Wheel centres for a toy police car: four on each car, so 800,000 a year, and the same piece should fit at every corner.

Measure inward from the tyre's outer face. The tyre is a hard ABS ring, 10 mm wide. Its bore is 24.5 mm for the first 2.5 mm and widens to 25 mm at 3 mm. Behind that it is hollow, with at least 27 mm of inside diameter.

The axle is 2 mm steel wire, knurled at its end. Its tip must stop 2.6 mm from the outer face, because this sets the play of the whole axle. The fixed bearing's face is at 9.8 mm.

The rear wheels carry about 0.8 N each, all of them see drops on a hard floor, and a child will pull at them. The outside is in full view and should look like a ten-spoke alloy wheel.

Axle play depends on how far the hub is pressed on, so the bore is blind. It ends 2.6 mm behind the outer face, and the worker presses until the axle touches. The boss ends at 9.6 mm, which leaves 0.2 mm to the bearing.

The bore is 1.98 mm for the knurl, 7 mm deep, with a 0.3 mm chamfer to start the axle straight. The boss around it is 4.6 mm across at its end: about 1.3 mm of wall, as in the disc.

The rim is 24.4 mm in diameter and slips into the tyre. A flange of 25.8 mm stops the tyre at 3 mm depth and hides behind it. Hub and tyre are both ABS, so solvent cement joins them.

Ten spokes stand in front of a closed disc, 1.3 mm thick, which stiffens them in a drop. They taper toward the outside and draw straight out of an injection mould. The gate is on the flange, under the tyre.

The model, in CadQuery:

```python
"""Hub."""

import cadquery as cq

RIM_R = 12.2
SPOKES = 10
TIGHT = 1.98
LEAD = 0.3  # chamfers of shafts and of the bores that they are pressed into

HUB_BACK, HUB_BORE = -9.6, -2.6

hub = (
    cq.Workplane("XZ")
    .polyline([
        (0, -1.4), (2, -1.4), (2.2, -0.8), (4, -0.8), (4.3, -4.4),
        (RIM_R - 1.4, -4.4), (RIM_R - 1.2, 0), (RIM_R, 0), (RIM_R, -3),
        (RIM_R + 0.7, -3), (RIM_R + 0.7, -4.2), (RIM_R - 0.2, -4.2),
        (RIM_R - 0.3, -5.7), (2.4, -5.7), (2.3, HUB_BACK),
        (TIGHT / 2 + LEAD, HUB_BACK), (TIGHT / 2, HUB_BACK + LEAD),
        (TIGHT / 2, HUB_BORE), (0, HUB_BORE),
    ])
    .close()
    .revolve(360, (0, 0, 0), (0, 1, 0))
)

spoke = (
    cq.Workplane("XZ")
    .polyline([(3.8, -4.6), (RIM_R - 0.8, -4.6), (RIM_R - 0.8, -0.2), (3.8, -1)])
    .close()
    .extrude(2, both=True)
    .intersect(
        cq.Workplane("XY", origin=(0, 0, -4.6))
        .polyline([(3, -1), (RIM_R, -0.8), (RIM_R, 0.8), (3, 1)])
        .close()
        .extrude(4.6, taper=4)
    )
)
for k in range(SPOKES):
    hub = hub.union(spoke.rotate((0, 0, 0), (0, 0, 1), k * 360 / SPOKES))

hub = hub.cut(
    cq.Workplane("XY", origin=(0, 0, -0.8))
    .polarArray(3.1, 0, 360, 5)
    .circle(0.55)
    .extrude(-0.5)
)

result = hub
```
